A crop-spraying drone needs 300 tanks a year for 10 L of pesticide mix. From the floor under the craft's centre (seen from the front, x right, y rearward), it hangs between crossbars whose inner faces are at x ±198. It rests on four 14 mm wide feet at x ±170, y -55 and 74, z 228, each with an M4 screw from below. On top, a 112 x 230 mm battery tray with 3.5 kg of packs needs M4 points at x ±36, y 10 ±107, z 291. A filler collar of 106 mm inner bore is welded on at y -236, z 329, tipped 5 degrees forward. The outlet fitting, 33 mm across, enters at the lowest point, y -87. M4 points also carry a pump (86 x 48 mm pattern, rear slope), a radar (48 x 28, front slope), a height sensor (84, underside) and a flow meter (36, left flank). Loads reach 2 g.

This shape has a trough, a nose, a sump and four foot pockets, and must not leak. Rotational moulding makes it in one piece with a low-pressure mould that 300 a year can pay for. HDPE resists the chemicals. The nominal wall is 2.5 mm, with 8 mm outer radii so that the powder flows and the wall stays even.

The body is 376 mm wide, 10 mm clear of each crossbar. Its flanks slope down to a level floor with a sump at z 126, so all but a film drains. Each M4 insert goes into a blind boss after moulding, and no screw pierces the wet wall. Only the 100 mm mouth and the outlet are cut. The neck tapers 7 degrees and has a rounded shoulder for the collar's weld. Moulded lines at z 252 mark 10 L; the space above is spare and can be overfilled.

The part in CadQuery (millimetres):

```python
"""Tank."""

import math
import cadquery as cq

TANK_R, TANK_WALL, WAIST_Z, DENT_R = 8, 2.5, 236, 4
FILL_Z, FILL_YS = 252, (-112, -76)
TANK_CORNERS = {"top front": (141, -120, 333), "top rear": (141, 120, 333), "brow": (57, -230, 315), "tail top": (81, 190, 309),
                "hip front": (179.5, -120, 252), "hip rear": (179.5, 130, 252), "tail": (89, 201, 252), "chin": (57, -231.5, 252),
                "waist front": (180, -120.5, WAIST_Z), "waist rear": (180, 130.5, WAIST_Z), "tail foot": (89.3, 201.5, WAIST_Z),
                "keel front": (70, -144, 157), "keel rear": (70, 147, 157)}
TROUGH_Z, TROUGH_W, TROUGH_FRONT = 291, 190, -114
DIP_Y, DIP_L, DIP_Z = 17, 68, 324
NOSE_Y, NOSE_R, NOSE_CHIN, NOSE_SLOPE = -232, 76, (-298, 296), 32
SUMP_Y, SUMP_Z, OUTLET_HOLE = -87, 126, 33
NECK_Y, NECK_Z, NECK_TILT, NECK_R, NECK_TAPER, NECK_H, MOUTH_D = -236, 329, 5, 61, 7, 27, 100
INSERT_D = 8
INSERT_HOLE = 10
HANGER_YS = (-55, 74)
LEDGE_Z, LEDGE_W, LEDGE_BACK, LEDGE_SCREW = WAIST_Z - TANK_R, 32, 158, 170   # the tank rests on the hangers' feet, in four pockets
SPARE_YS, SPARE_DOWN, SPARE_FRONT = (-14, 34), (42, 88), (48, 108)           # inserts for other fittings
TRAY_Y = 10
TRAY_W = 112
TRAY_SCREWS = (36, 107)
BELT_Y = 55
BELT_W = 20
PUMP_FEET = (43, 24)
WEDGE_SEAT = 68
WEDGE_SCREWS = (24, 14)
ALTIMETER_Y, ALTIMETER_SCREW = 100, 42
METER_Y = 105
METER_SEAT = 85
METER_SCREW = 18


def sin(a):
    return math.sin(math.radians(a))


def cos(a):
    return math.cos(math.radians(a))


def tan(a):
    return math.tan(math.radians(a))


def pos(x=0, y=0, z=0):
    return cq.Location(cq.Vector(x, y, z))


def turn(axis, angle):
    return cq.Location(cq.Vector(0, 0, 0), axis, angle)


X, Y, Z = cq.Vector(1, 0, 0), cq.Vector(0, 1, 0), cq.Vector(0, 0, 1)
FLIP = turn(X, 180)
SIDES = (-1, 1)


def grid(x, y):
    return [(a * x, b * y) for a in SIDES for b in SIDES]


def cone(place, bottom, top, height):
    return cq.Workplane(obj=cq.Solid.makeCone(bottom, top, height).moved(place))


def flared(y, z, width, length, height, lean):
    """A block on a rectangle, with all four sides leaning out."""
    grow = 2 * height * tan(lean)
    return (cq.Workplane("XY", origin=(0, y, z)).rect(width, length)
            .workplane(offset=height).rect(width + grow, length + grow).loft(ruled=True))


def polyhedron(corners):
    """The convex hull of the corners."""
    points = [cq.Vector(*c) for c in corners]
    sides = {}
    for i, a in enumerate(points):
        for j, b in enumerate(points[:i]):
            for c in points[:j]:
                out = (b - a).cross(c - a)
                if out.Length < 1e-6:
                    continue
                out = out.normalized()
                heights = [(p - a).dot(out) for p in points]
                if min(heights) > -1e-6 or max(heights) < 1e-6:
                    sides[tuple(n for n, h in enumerate(heights) if abs(h) < 1e-6)] = out
    faces = []
    for numbers, out in sides.items():
        ring = [points[n] for n in numbers]
        middle = cq.Vector(*(sum(v) / len(ring) for v in zip(*(p.toTuple() for p in ring))))
        u = (ring[0] - middle).normalized()
        v = out.cross(u)
        ring.sort(key=lambda p: math.atan2((p - middle).dot(v), (p - middle).dot(u)))
        faces.append(cq.Face.makeFromWires(cq.Wire.makePolygon(ring, close=True)))
    return cq.Workplane(obj=cq.Solid.makeSolid(cq.Shell.makeShell(faces)))


def grown(core, by):
    """The core with a skin all round, which rounds its edges."""
    skin = core.solids().val().shell([], by)
    outer = max(skin.Shells(), key=lambda s: s.BoundingBox().DiagonalLength)
    return cq.Workplane(obj=cq.Solid.makeSolid(outer))


NECK = pos(0, NECK_Y, NECK_Z) * turn(X, NECK_TILT)
NOSE_UNDER = cq.Plane(origin=(0, *NOSE_CHIN), xDir=(1, 0, 0), normal=(0, sin(NOSE_SLOPE), cos(NOSE_SLOPE)))


def facet(upper, lower, level, down):
    """A place on a sloping facet, so far down from its upper corner: z points out, y down the slope."""
    corners = [cq.Vector(*TANK_CORNERS[k]) for k in (upper, lower)]
    a, b = (c - level * level.dot(c) for c in corners)
    slope = (b - a).normalized()
    out = level.cross(slope)
    return cq.Location(cq.Plane(origin=a + slope * down + out * TANK_R, xDir=level, normal=out))


def flank(side, y, down):
    return pos(0, y, 0) * turn(Z, 90 - 90 * side) * facet("waist front", "keel front", -Y, down)


PUMP_SEAT = facet("tail foot", "keel rear", X, 62)
WEDGE = facet("chin", "keel front", -X, WEDGE_SEAT)
KEEL = pos(0, ALTIMETER_Y, TANK_CORNERS["keel rear"][2] - TANK_R) * FLIP
METER = flank(-1, METER_Y, METER_SEAT)
TANK_SEATS = {"hanger": [pos(s * LEDGE_SCREW, y, LEDGE_Z) * FLIP for s in SIDES for y in HANGER_YS],
              "spare": [*[flank(-1, y, down) for y in SPARE_YS for down in SPARE_DOWN],
                        *[facet("chin", "keel front", -X, SPARE_FRONT[1]) * pos(s * SPARE_FRONT[0], 0, 0) for s in SIDES]],
              "tray": [pos(x, TRAY_Y + y, TROUGH_Z) for x, y in grid(*TRAY_SCREWS)],
              "pump": [PUMP_SEAT * pos(x, y, 0) for x, y in grid(*PUMP_FEET)],
              "wedge": [WEDGE * pos(x, y, 0) for x, y in grid(*WEDGE_SCREWS)],
              "altimeter": [KEEL * pos(s * ALTIMETER_SCREW, 0, 0) for s in SIDES],
              "meter": [METER * pos(0, s * METER_SCREW, 0) for s in SIDES]}
INSERT_SEATS = [seat for seats in TANK_SEATS.values() for seat in seats]


def neck_r(z):
    return NECK_R - z * tan(NECK_TAPER)


def dent(place, width, length, depth, lean=0):
    """The core of a recess in the skin: so deep at the place, from where it runs along the place's -y, leaning out."""
    corner = place * pos(0, 0, -depth) * turn(X, -lean) * pos(0, DENT_R - length, DENT_R)
    return cq.Workplane(cq.Plane(corner)).box(width - 2 * DENT_R, length - 2 * DENT_R, 25, centered=(True, False, False))


def tank_dents():
    hip, tail, top = (cq.Vector(*TANK_CORNERS[k]) for k in ("hip rear", "tail", "tail top"))
    out = (tail - hip).cross(top - hip).normalized()
    for s in SIDES:
        side = turn(Z, 90 - 90 * s)
        for y in HANGER_YS:  # a pocket for the hanger's foot, and a scallop above its clamp
            ledge = cq.Location(cq.Plane(origin=(LEDGE_BACK, 0, LEDGE_Z), xDir=Y, normal=X))
            yield dent(pos(0, y, 0) * side * ledge, LEDGE_W, 40, 0)
            yield dent(pos(0, y, 0) * side * facet("top front", "hip front", -Y, 72), LEDGE_W, 60, 9, 14)
        yield dent(pos(0, DIP_Y, 0) * side * facet("top front", "hip front", -Y, 52), DIP_L - 10, 70, 3)
        place = (hip + tail) * 0.5 + (top - tail) * 0.2 + out * TANK_R
        level = out.cross(Z)
        yield dent(cq.Location(cq.Plane(origin=(s * place.x, place.y, place.z), xDir=(level.x, s * level.y, 0),
                                        normal=(s * out.x, out.y, out.z))), 26, 90, 4)
    for s in SIDES:  # the straps pass under the tray
        yield dent(pos(0, TRAY_Y + s * BELT_Y + BELT_W / 2 + 5, TROUGH_Z), TRAY_W + 16, BELT_W + 10, 2)


def tank_form(inside):
    """The tank's skin, or the face so far inside it: hull, nose, sump and neck, each with rounded edges."""
    # for the battery, open to the rear
    trough = flared(TROUGH_FRONT - TANK_R + 200, TROUGH_Z - TANK_R, TROUGH_W + 2 * TANK_R, 400, 90, 5).edges().chamfer(12)
    hull = (polyhedron([(s * x, y, z) for x, y, z in TANK_CORNERS.values() for s in SIDES])
            .cut(trough)
            .cut(flared(DIP_Y, DIP_Z - TANK_R, 500, DIP_L + 2 * TANK_R, 30, 25)))
    nose = (cone(pos(0, NOSE_Y, WAIST_Z - 26), NOSE_R - TANK_R + 1, NOSE_R - TANK_R - 3, 130)
            .cut(cq.Workplane(cq.Plane(NECK)).workplane(offset=-TANK_R).rect(400, 400).extrude(200))
            .cut(cq.Workplane(NOSE_UNDER).rect(400, 400).extrude(-200)))
    sump = cone(pos(0, SUMP_Y, SUMP_Z + TANK_R), 26, 52, 29)
    neck = cone(NECK * pos(0, 0, -15), *(neck_r(z) - TANK_R / cos(NECK_TAPER) for z in (-15, NECK_H - TANK_R)),
                NECK_H - TANK_R + 15)
    form = grown(hull, TANK_R - inside)
    for core in (nose, sump, neck):
        form = form.union(grown(core, TANK_R - inside))
    return form.cut(cq.Workplane().newObject([grown(core, DENT_R + inside).val() for core in tank_dents()]))


def insert_rooms(grow):
    """The inserts' blind holes, or the bosses that the melt builds round them."""
    room = cq.Workplane("XY", origin=(0, 0, 1)).circle(INSERT_D / 2 + grow).extrude(-(INSERT_HOLE + grow + 1))
    if grow:
        room = room.faces("<Z").edges().fillet(grow)
    return cq.Workplane().newObject([room.val().moved(seat) for seat in INSERT_SEATS])


def fill_lines():
    x = TANK_CORNERS["hip front"][0] + TANK_R + 1
    return (cq.Workplane("XZ", origin=(0, FILL_YS[0], FILL_Z))
            .pushPoints([(s * x, 0) for s in SIDES]).circle(1.5).extrude(FILL_YS[0] - FILL_YS[1]))


def make_tank():
    return (
        tank_form(0)
        .cut(tank_form(TANK_WALL).cut(insert_rooms(TANK_WALL)))
        # the melt rounds the neck's root
        .cut(cone(NECK * pos(0, 0, -TANK_WALL - 1), NECK_R + 0.2, NECK_R - TANK_WALL - 1.3, TANK_WALL + 1.5))
        .cut(cq.Workplane(cq.Plane(NECK)).workplane(offset=NECK_H + 1).circle(MOUTH_D / 2).extrude(-6))
        .cut(cq.Workplane("XY", origin=(0, SUMP_Y, SUMP_Z - 1)).circle(OUTLET_HOLE / 2).extrude(5))
        .cut(insert_rooms(0))
        .cut(fill_lines())
    )


result = make_tank()
```
